Design the frame of a 92 mm axial fan: duct, motor support and mounting. Heights are from the outlet face.

- Envelope: 92 × 92 × 38 mm.
- Each end: four 4.5 mm holes on an 82.5 mm square, through 4 mm, for mounts and guard rivets.
- On the axis: a bearing tube from 3.3 mm up, with a 14 mm foot grooved at 6 to 7.6 mm. Fitting a clip below it needs a 21 mm opening. A 45.5 mm label covers this.
- Circuit board: 43 mm across, underside at 11.4 mm, with a 1.6 mm notch at 60°.
- Nine-bladed rotor: 43.6 mm radius from 20 to 34.5 mm; 48 mm hub from 15.5 mm up. Its swirl turns anticlockwise seen from the inlet.
- Four 1.4 mm leads leave at one side. Inside the motor base a cable tie holds them two by two; its head, 3.2 mm high, lies under them.

Loads are 59 N of shock and 0.1 N·m of motor torque, in 50 °C air. Plastic must be UL 94 V-0. Tools allow four side movements. We need 200,000 a year.

The frame must guide air, hold the motor and insulate the board, so I mould it in PBT-GF30 V0 round the bearing tube. A boss grips 6.2 mm of the foot, and plastic fills its groove.

The bore is 44.3 mm in radius at the throat, which leaves the blades 0.7 mm. It flares toward both ends. Seven curved vanes carry the 48 mm base and turn the swirl into axial flow; with nine blades, they aren't all passed at once. The base ends at 14.5 mm, 1 mm under the hub.

Seven ledges carry the board, and an eighth, taller one enters its notch. The lead slot opens toward the rotor, so that the wired stator drops in. A hook and a window lead the wires out.

Four slides leave along the diagonals, so the eight outer ribs run that way. Pockets beside the holes keep the 4 mm flanges from being solid lumps. One flange also has a small notch.

The model, in FreeCAD:

```python
"""Frame."""

import FreeCAD as App
import Part
from FreeCAD import Vector
from math import cos, radians, sin, tan

SIDE, DEPTH, FLANGE, CORNER_R, DRAFT = 92, 38, 4, 3.5, 0.6
HOLE_PITCH, HOLE_D, HOLE_BOSS_D = 82.5, 4.5, 8.6  # the mounting square of a 92 mm fan
BORE_R, DUCT_R, THROAT_Z = 44.3, 45.9, 18.5
FLARE_R, FLARE_DEPTH, FLARE_FLATS = 48.6, 7, 89.2
RIM, POCKET_R, POCKET_DEPTH, WEB = 2, 50.2, 2, 1.6
DIMPLE_D, DIMPLE_DEPTH, DIMPLE_AT = 2.8, 0.4, (41, 33.5)
PANEL_W = 36
RIB_OFFSET, RIB_REACH, RIB_H, RIB_T = 8.8, 52.5, 10, 2
WINDOW_RIB_OFFSET = 3  # one rib stands beside the leads' window
HOOP_R, HOOP_H, HOOP_T, HOOP_Z = 47.7, 3, 2, (20.4, 26.2)
BASE_R, BASE_H, BASE_EDGE_R = 24, 14.5, 0.5
BASE_WALL, FLOOR, BOSS_D, BOSS_H, CLIP_ROOM_D, ROOT_R = 1.7, 2, 18.6, 9.5, 21, 0.8
LEDGES = 8
LEDGE_R = 20.9
LEDGE_T = 1.4
KEY_ANGLE = 60
GATE_X, GATE_D, GATE_RECESS_D, GATE_RECESS = -17, 3.4, 6, 0.4  # under the label
LEAD_Y, LEAD_Z, LEAD_WAY = 26.3, 9.7, 4.6
LEAD_SLOT_X, LEAD_SLOT_MOUTH = 3, 4.2
HOOK_X, HOOK_T = 27.5, 1.2
NOTCH_X, NOTCH_Y, NOTCH_W, NOTCH_H, SLIT_W = 41.2, 25.6, 3.1, 4, 2
VANES, VANE_START, VANE_CAMBER = 7, 71.5, 0.38
VANE_ROWS = [(23.2, 3.5, 0.4, -10, 14.2, 2.2, 2.6),
             (28, -13, 1.8, -23, 15.2, 1.6, 2),
             (34, -27, 3.5, -35.5, 16.2, 1.3, 1.7),
             (39.5, -36, 5.4, -44, 17, 1.2, 1.6),
             (45.2, -43, 7.4, -51, 17.8, 1.1, 1.6)]
BEARING_Z = (3.3, 22.1)
CHAMFER = 0.3
TUBE_Z, TUBE_TOP, TUBE_D, TUBE_FOOT_D, TUBE_BORE = BEARING_Z[0], 28.5, 11.95, 14, 7.8
TUBE_GROOVE_Z, TUBE_GROOVE_W, TUBE_GROOVE_D = 6, 1.6, 12.6
STACK_Z = 18
BOARD_T = 1.6
BOARD_Z = 13
LEAD_D = 1.4
TIE_HEAD = (4.5, 4.2, 3.2)
LEAD_SLOT_Z = FLOOR + TIE_HEAD[2] + LEAD_D  # the tie's head stands on the base's floor
AXIS = Vector(0, 0, 1)


def polar(r, angle, z=0):
    return Vector(r * cos(radians(angle)), r * sin(radians(angle)), z)


def lean(height):
    return height * tan(radians(DRAFT))


def spun(shape, angle):
    """A copy of the shape, rotated about the fan's axis."""
    return shape.rotated(Vector(0, 0, 0), AXIS, angle)


def face(points):
    corners = [Vector(*point) for point in points]
    return Part.Face(Part.makePolygon(corners + corners[:1]))


def turned(points):
    """A profile of (radius, height) points, revolved about the fan's axis."""
    return face([(r, 0, z) for r, z in points]).revolve(Vector(0, 0, 0), AXIS, 360)


def drafted(angles, reach, corner_r, height):
    """A prism with rounded corners at the given angles, which narrows by the draft from z = 0 to its height."""
    sections = []
    half = 180 / len(angles)
    for z in (0, height):
        arcs = [Part.makeCircle(corner_r - lean(abs(z)), polar(reach, a, z), AXIS, a - half, a + half) for a in angles]
        edges = []
        for arc, following in zip(arcs, arcs[1:] + arcs[:1]):
            start, end = arc.valueAt(arc.LastParameter), following.valueAt(following.FirstParameter)
            edges += [arc, Part.makeLine(start, end)]
        sections.append(Part.Wire(edges))
    return Part.makeLoft(sections, True, True)


def tongue(tip, length, middle, width, draft):
    """The corners of a trapezoid that narrows outward to its tip."""
    root, end = width / 2, width / 2 - length * tan(radians(draft))
    return [(tip - length, middle - root), (tip, middle - end), (tip, middle + end), (tip - length, middle + root)]


def chord(row):
    """The trailing edge of a row, the level direction to its leading edge, and the chord's run and rise."""
    r, trail_angle, trail_z, lead_angle, lead_z = row[:5]
    run = polar(r, lead_angle) - polar(r, trail_angle)
    length = run.Length
    return polar(r, trail_angle, trail_z), run.normalize(), length, lead_z - trail_z


def aerofoil(rows, camber):
    """One vane or blade, lofted through cambered sections."""
    sections = []
    for row in rows:
        trail, along, run, rise = chord(row)
        edge, middle = row[5] / 2, row[6] / 2
        a, b, c, d, e, f = [
            trail + along * u + Vector(0, 0, v)
            for u, v in (
                (-edge, 0), (camber * run - middle, rise / 2), (run - edge, rise),
                (run + edge, rise), (camber * run + middle, rise / 2), (edge, 0),
            )
        ]
        sections.append(Part.Wire([
            Part.Arc(a, b, c).toShape(),
            Part.makeLine(c, d),
            Part.Arc(d, e, f).toShape(),
            Part.makeLine(f, a),
        ]))
    return Part.makeLoft(sections, True, False, False, 8)


def air_way():
    """The duct's bore: a throat that flares toward the corners at both ends."""
    mouth = BORE_R + lean(THROAT_Z - FLARE_DEPTH)
    end = FLARE_FLATS / 2
    waist = end - DEPTH / 2 * tan(radians(DRAFT * 0.9))
    outline = [(-end, 0), (end, 0), (waist, DEPTH / 2), (end, DEPTH), (-end, DEPTH), (-waist, DEPTH / 2)]
    flats = face([(x, -SIDE / 2, z) for x, z in outline]).extrude(Vector(0, SIDE, 0))
    way = turned([(0, 0), (FLARE_R, 0), (mouth, FLARE_DEPTH), (BORE_R, THROAT_Z), (mouth, DEPTH - FLARE_DEPTH), (FLARE_R, DEPTH), (0, DEPTH)])
    return way.common(flats).common(spun(flats, 90))


def lead_slot():
    """It opens toward the rotor, so that the leads drop in, two abreast, as the stator goes down."""
    foot, mouth, floor = LEAD_D, LEAD_SLOT_MOUTH / 2, LEAD_SLOT_Z - LEAD_D
    outline = [(-foot, floor), (foot, floor), (mouth, BASE_H), (-mouth, BASE_H)]
    return face([(LEAD_SLOT_X + x, BASE_R + 0.3, z) for x, z in outline]).extrude(Vector(0, -2 * BASE_WALL, 0))


def lead_window():
    width, height = LEAD_WAY + 1, LEAD_WAY - 0.2
    corner = Vector(BORE_R - 3, -RIB_OFFSET + 1 - width / 2, LEAD_Z - height / 2)
    return spun(Part.makeBox(15, width, height, corner), 45)


def tube_outside():
    """The foot is knurled and grooved to hold in the base; the stack sits on its shoulder. The knurl is drawn smooth"""
    foot, groove = TUBE_FOOT_D / 2, TUBE_GROOVE_D / 2
    return turned([
        (0, TUBE_Z), (foot, TUBE_Z),
        (foot, TUBE_GROOVE_Z), (groove, TUBE_GROOVE_Z), (groove, TUBE_GROOVE_Z + TUBE_GROOVE_W), (foot, TUBE_GROOVE_Z + TUBE_GROOVE_W),
        (foot, STACK_Z), (TUBE_D / 2, STACK_Z), (TUBE_D / 2, TUBE_TOP - CHAMFER), (TUBE_D / 2 - CHAMFER, TUBE_TOP), (0, TUBE_TOP),
    ])


bore, vane = air_way(), aerofoil(VANE_ROWS, VANE_CAMBER)

# Flanges, pocketed beside the mounting holes
frame = drafted((45, 135, 225, 315), (SIDE / 2 - CORNER_R) / cos(radians(45)), CORNER_R, -FLANGE)
frame = frame.translated(Vector(0, 0, FLANGE))
for x in (-HOLE_PITCH / 2, HOLE_PITCH / 2):
    for y in (-HOLE_PITCH / 2, HOLE_PITCH / 2):
        frame = frame.cut(Part.makeCylinder(HOLE_D / 2, FLANGE + 2, Vector(x, y, -1)))
quarter = SIDE / 2 - RIM
pockets = (
    Part.makeBox(quarter, quarter, POCKET_DEPTH)
    .cut(Part.makeCylinder(POCKET_R, POCKET_DEPTH))
    .cut(Part.makeCylinder(HOLE_BOSS_D / 2, POCKET_DEPTH, Vector(HOLE_PITCH / 2, HOLE_PITCH / 2, 0)))
    .cut(spun(Part.makeBox(2 * SIDE, WEB, POCKET_DEPTH, Vector(-SIDE, -WEB / 2, 0)), 45))
)
pockets = pockets.makeFillet(0.4, [e for e in pockets.Edges if abs(e.tangentAt(e.FirstParameter).z) > 0.9])
for angle in (0, 90, 180, 270):
    frame = frame.cut(spun(pockets, angle))
frame = frame.fuse(frame.mirror(Vector(0, 0, DEPTH / 2), AXIS))  # pockets on the inlet side
x, y = DIMPLE_AT
for dimple_x, dimple_y in [(x, -y), (-x, y), (y, x), (-y, -x)]:
    frame = frame.cut(Part.makeCylinder(DIMPLE_D / 2, DIMPLE_DEPTH, Vector(dimple_x, dimple_y, POCKET_DEPTH)))

# Duct, with two hoops round the impeller, four flat panels and eight ribs
duct = turned([(0, FLANGE), (HOOP_R, FLANGE), (DUCT_R, FLARE_DEPTH), (DUCT_R, DEPTH - FLARE_DEPTH), (HOOP_R, DEPTH - FLANGE), (0, DEPTH - FLANGE)])
for z in HOOP_Z:
    duct = duct.fuse(turned(tongue(HOOP_R, HOOP_H, z, HOOP_T, 2)))
duct = duct.common(Part.makeBox(SIDE, SIDE, DEPTH, Vector(-SIDE / 2, -SIDE / 2, 0)))
between = DEPTH - 2 * FLANGE
for width, length in ((SIDE, PANEL_W), (PANEL_W, SIDE)):
    duct = duct.fuse(Part.makeBox(width, length, between, Vector(-width / 2, -length / 2, FLANGE)))
for k, offset_y in enumerate((WINDOW_RIB_OFFSET, RIB_OFFSET, RIB_OFFSET, RIB_OFFSET)):
    for middle in (RIB_OFFSET, -offset_y):
        outline = tongue(RIB_REACH, RIB_H, middle, RIB_T, 1)
        rib = face([(x, y, FLANGE) for x, y in outline]).extrude(Vector(0, 0, between))
        duct = duct.fuse(spun(rib, 45 + 90 * k))
frame = frame.fuse(duct).cut(bore)

# Vanes and motor base
for k in range(VANES):
    frame = frame.fuse(spun(vane, VANE_START + k * 360 / VANES))
base = Part.makeCone(BASE_R - lean(BASE_H), BASE_R, BASE_H)
base = base.makeFillet(BASE_EDGE_R, [e for e in base.Edges if abs(e.CenterOfMass.z) < 0.01])
inside, room, shelf = BASE_R - BASE_WALL, CLIP_ROOM_D / 2, TUBE_Z + FLOOR
hollow = turned([
    (room + BASE_WALL + lean(shelf), FLOOR), (inside - lean(BASE_H), FLOOR), (inside, BASE_H), (0, BASE_H), (0, 0), (room + lean(TUBE_Z), 0), (room, TUBE_Z),
    (TUBE_BORE / 2, TUBE_Z), (TUBE_BORE / 2, BOSS_H), (BOSS_D / 2, BOSS_H), (BOSS_D / 2 + lean(BOSS_H), shelf), (room + BASE_WALL, shelf),
])
hollow = hollow.makeFillet(ROOT_R, [e for e in hollow.Edges if abs(e.CenterOfMass.z - FLOOR) < 0.01])
frame = frame.fuse(base).cut(hollow).cut(tube_outside())
for k in range(LEDGES):
    height = (BOARD_Z - BOARD_T if k else BOARD_Z + 1) - FLOOR
    ledge = drafted((0, 180), 1, LEDGE_T / 2, height).translated(Vector(LEDGE_R + 1, 0, FLOOR))
    frame = frame.fuse(spun(ledge, KEY_ANGLE + k * 360 / LEDGES))
gate = Vector(GATE_X, 0, 0)
frame = frame.cut(
    Part.makeCylinder(GATE_RECESS_D / 2, GATE_RECESS, gate)
    .cut(Part.makeCylinder(GATE_D / 2, GATE_RECESS, gate))
)  # takes the burr of the sprue's cut

# The leads' way: slot in the base, hook, window in the duct. The notch in the flange stays empty
frame = frame.cut(lead_slot())
y, z = LEAD_Y + LEAD_WAY / 2, LEAD_Z + LEAD_WAY / 2
outline = [(y, z - LEAD_WAY), (y + HOOK_T, z - LEAD_WAY), (y + HOOK_T, z + HOOK_T), (LEAD_Y - 1, z + HOOK_T), (LEAD_Y - 1, z), (y, z)]
hook = (
    face([(HOOK_X, across, up) for across, up in outline])
    .extrude(Vector(12, 0, 0))
    .common(Part.makeCylinder(DUCT_R - 0.8, DEPTH))
)
frame = frame.fuse(hook).cut(lead_window().cut(bore))
frame = (
    frame
    .cut(Part.makeBox(NOTCH_W, NOTCH_H, FLARE_DEPTH, Vector(NOTCH_X, NOTCH_Y - NOTCH_H, 0)))
    .cut(Part.makeBox(2 * NOTCH_W, SLIT_W, FLARE_DEPTH, Vector(NOTCH_X, NOTCH_Y - SLIT_W, 0)))
    # the corner's pocket runs on along the rim into the notch
    .cut(Part.makeBox(SIDE / 2 - RIM - NOTCH_X, NOTCH_H, POCKET_DEPTH, Vector(NOTCH_X, NOTCH_Y, 0)))
)

result = frame.removeSplitter()
Part.show(result)
```
